Every suspension arm and link on our vehicle ends in a barrel that holds a rubber bush. One barrel should serve all sixteen places, so 3,200 a year are needed.

The bush comes in two halves, pushed in from both ends. Each is 26 mm in diameter and has a flange 35 mm across and 4 mm thick, which must rest on the barrel's end. Barrel and flanges together fill 46 mm, between bracket cheeks 47 mm apart. The bracket's base lies 22 mm from the pivot axis, and the barrel must swing past it.

Round arms of 22 or 25 mm steel tube join the barrel's side. In a full brake stop the worst barrel takes about 6 kN across its axis. The bush must not creep out. Expect water and grit.

Two 4 mm flanges out of 46 mm leave 38 mm for the barrel. The bore is 25.5 mm, so the 26 mm rubber sits 0.5 mm tight and stays in place.

I make the outside 36 mm. That covers the 35 mm flange and passes the bracket's base with 4 mm to spare. The wall is then 5.25 mm, solid enough to weld a tube to. At 6 kN the pressure in the bore is only 6,000 / (26 × 38) = 6 MPa, so S235 is ample.

The piece is turned from thick tube and parted off, which suits 3,200 a year with little to bore away. Chamfers of 0.5 mm at both ends of the bore lead the rubber in. The bore needs no second cut after welding, because the rubber takes up small distortion.

CAD program (FreeCAD, mm):

```python
"""Eye."""

import FreeCAD as App
import Part
from FreeCAD import Vector

EYE_R = 18
EYE_L = 38
BUSH_D = 26
BUSH_PRESS = 0.5
LEAD = 0.5

base = Vector(0, 0, -EYE_L / 2)
eye = Part.makeCylinder(EYE_R, EYE_L, base)
eye = eye.cut(Part.makeCylinder((BUSH_D - BUSH_PRESS) / 2, EYE_L, base))

# a lead-in on each outside corner
rims = [e for e in eye.Edges if isinstance(e.Curve, Part.Circle)]
result = eye.makeChamfer(LEAD, rims)
Part.show(result)
```
